Needed: a post that holds the left edge of a sweeper's plastic nose panel, 300 a year.

- It stands on a frame rail, 985 mm ahead of the rear axle. The rail's top is 420 mm above ground; its sides are 306 and 346 mm from the centre line.
- The panel has two M6 nuts glued inside, each standing 12 mm in from its inner face. They lie about 24 mm ahead of the post, 465 and 590 mm above ground. The inner face there is about 403 and 390 mm from the centre line.
- Toward the front, the panel closes in by about 22° at the lower nut and 27° at the upper. Toward the top, it leans in by about 4° and 10° there.
- Each screw must allow the panel to be set 1.5 mm every way.
- The panel weighs about 4 kg and hangs on four such screws.
- The post must find its place across the rail without measuring.
- Rain and road spray.

The load is small, so the work lies in meeting a curved panel at the right places and angles. A 3 mm S235 plate, laser-cut and bent, does it in one piece.

Two tabs, 30 mm wide, fold forward under the panel's nuts. As the panel closes in toward the front, they are bent about 22° (lower) and 27° (upper) past square. Their roots lean in toward the top by about 4° and 10°, as the panel does, and so the tabs lie flat against the nuts. The plate's edge lies 7 mm behind each root, which keeps the bend from tearing it.

The tabs' holes are 9 mm for M6 screws, which gives the 1.5 mm of setting each way; large washers cover them.

The foot stands on the rail. A lug reaches 25 mm down the rail's outer face, drawn 0.5 mm clear of it. Pushed inward until the lug touches, the post is within 0.5 mm of its place across the machine for welding.

Black paint, put on after welding, keeps rain and road spray off the steel.

CAD program (OpenSCAD, mm):

```openscad
// Nose post left.
//
// The part is drawn with x across the machine from its centre line (left is negative), y up from the ground and z to the rear from the post's front face.
// SECTIONS, RIB_X and MOUNTS use the machine's axes: x to the rear from the rear axle, y to the right, z up from the ground.

$fn = 96;
eps = 0.001;

// x, half width, bottom, top, fullness, lean and crown of the body round the post
SECTIONS = [
    [-1098, 338, 300, 570, 4.7, 12, 2],
    [-1065, 385, 240, 645, 5.1, 28, 8],
    [-1008, 420, 130, 768, 5.5, 48, 15],
    [-930, 436, 0, 917, 6.3, 61, 24],
    [-840, 445, -100, 1028, 6.6, 71, 32]
];
WALL = 4;
BOND = 0.1;
TUBE = 40;
INNER_Y = 306;
FRAME_Z = 380;
OUTER_Y = INNER_Y + TUBE;
FRAME_TOP = FRAME_Z + TUBE;
SHEET = 3;
RIB_X = -985;
RIB_LUG = 25;
TAB_W = 30;
NUT_H = 12;
SET_HOLE = 9;
MOUNTS = [[465, 24], [590, 24]];  // height, reach forward of the post

function unit(v) = v / norm(v);

// The row at u on the smooth curve that SECTIONS guide; u counts the rows.
function blend(u) =
    let (
        k = floor(u),
        t = u - k,
        shares = [pow(1 - t, 3), 3 * pow(t, 3) - 6 * t * t + 4, -3 * pow(t, 3) + 3 * t * t + 3 * t + 1, pow(t, 3)]
    )
    shares * [for (i = [-1:2]) SECTIONS[k + i]] / 6;

// A point of a rounded square: across from -1 to 1, up from 0 to 1.
function oval(turn, full) =
    let (out = pow(pow(abs(sin(turn)), full) + pow(abs(cos(turn)), full), -1 / full))
    [sin(turn) * out, (1 - cos(turn) * out) / 2];

// turn runs from 0 at the keel over the right side to 180 at the crown.
function skin_point(u, turn) =
    let (
        s = blend(u),
        o = oval(turn, s[4]),
        across = o[0],
        up = o[1]
    )
    [s[0], across * (s[1] - s[5] * pow(up, 3)), s[2] + (s[3] - s[2]) * up - s[6] * pow(across * up, 2)];

// The row and the turn at which the skin reaches x and z, by halving.
function row_at(x, low = 1, high = 3, steps = 40) =
    let (mid = (low + high) / 2)
    steps == 0 ? mid
    : blend(mid)[0] < x ? row_at(x, mid, high, steps - 1)
    : row_at(x, low, mid, steps - 1);

function turn_at(u, z, low = 45, high = 135, steps = 40) =
    let (mid = (low + high) / 2)
    steps == 0 ? mid
    : skin_point(u, mid)[2] < z ? turn_at(u, z, mid, high, steps - 1)
    : turn_at(u, z, low, mid, steps - 1);

// Point and outward normal on the body's flank, depth below the outer face.
function on_flank(x, z, depth) =
    let (
        u = row_at(x),
        turn = turn_at(u, z),
        along = skin_point(u + 1e-4, turn) - skin_point(u - 1e-4, turn),
        around = skin_point(u, turn + 0.01) - skin_point(u, turn - 0.01),
        normal = unit(cross(around, along))
    )
    [skin_point(u, turn) - normal * depth, normal];

// The panel's inner face where a tab holds it, with the screw at x = target under the nut.
function mount(z, target, x, steps = 3) =
    let (at = on_flank(x, z, WALL))
    steps == 1 ? at
    : mount(z, target, x + target - (at[0] - at[1] * (NUT_H + BOND))[0], steps - 1);

// A tab that lies under the nut at seat: the ends of its root, its direction, the bend's angle and the screw's distance from the bend.
function rib_tab(seat) =
    let (
        normal = seat[1],
        point = seat[0] - normal * (NUT_H + BOND),
        out = unit([0, normal[1], normal[2]]),
        leg = -unit([1, 0, 0] - normal * normal[0]),
        angle = acos(leg * out),
        reach = (point[0] - RIB_X - SHEET) / leg[0],
        setback = 2 * SHEET * tan(angle / 2),
        root = point - leg * reach - out * setback,
        middle = [root[1], root[2]],
        along = [-out[2], out[1]] * TAB_W / 2
    )
    [middle - along, middle + along, [out[1], out[2]], angle, reach - setback];

// The corners of a plate's edge round the root of a tab.
function tab_run(tab) =
    let (a = tab[0], b = tab[1], out = tab[2])
    [
        a - out * 7 - (b - a) * 0.2,
        a - out * 7,
        a + out * eps,
        b + out * eps,
        b - out * 7,
        b - out * 7 + (b - a) * 0.2
    ];

function rib_foot(edge) = [
    [INNER_Y, FRAME_TOP],
    [OUTER_Y + 0.5, FRAME_TOP],
    [OUTER_Y + 0.5, FRAME_TOP - RIB_LUG],
    [OUTER_Y + 12, FRAME_TOP - RIB_LUG],
    [OUTER_Y + 12, FRAME_TOP],
    [edge, FRAME_TOP]
];

// An arc of radius r in place of the outer corner p between before and after.
function round_corner(before, p, after, r, steps = 24) =
    let (
        come = unit(p - before),
        go = unit(after - p),
        sweep = acos(come * go),
        start = atan2(come[1], come[0]) - 90,
        centre = p + unit(go - come) * r / cos(sweep / 2)
    )
    [for (i = [0:steps]) centre + r * [cos(start + sweep * i / steps), sin(start + sweep * i / steps)]];

tabs = [
    for (m = MOUNTS)
        let (x = RIB_X + SHEET - m[1])
        rib_tab(mount(m[0], x, x))
];

module plate() {
    outer = [for (tab = tabs) each tab_run(tab)];
    last = outer[len(outer) - 1];
    end = last + [0, 4];
    foot = rib_foot(outer[0][0]);
    linear_extrude(SHEET)
        polygon(concat(round_corner(end, last + [-30, 4], foot[0], 8), foot, outer, [end]));
}

// A flat leg with rounded outer corners and a hole for the screw.
module tab_leg(leg, reach, hole, corner = 5) {
    linear_extrude(SHEET)
        difference() {
            hull() {
                translate([-eps, 0])
                    square([leg - corner + eps, TAB_W]);
                for (y = [corner, TAB_W - corner])
                    translate([leg - corner, y])
                        circle(corner);
            }
            translate([reach, TAB_W / 2])
                circle(d = hole);
        }
}

// A bend down from the plate's edge and the leg beyond it.
module fold_tab(tab, hole) {
    out = tab[2];
    angle = tab[3];
    reach = tab[4];
    translate([tab[0][0], tab[0][1], -SHEET])
        rotate([0, 0, atan2(out[1], out[0])]) {
            rotate([-90, 0, 0])
                rotate([0, 0, -90])
                    rotate_extrude(angle = angle)
                        translate([SHEET, 0])
                            square([SHEET, TAB_W]);
            rotate([0, angle, 0])
                translate([0, 0, SHEET])
                    tab_leg(reach + 12, reach, hole);
        }
}

module nose_post_right() {
    union() {
        plate();
        for (tab = tabs)
            fold_tab(tab, SET_HOLE);
    }
}

module nose_post_left() {
    mirror([1, 0, 0])
        nose_post_right();
}

nose_post_left();
```
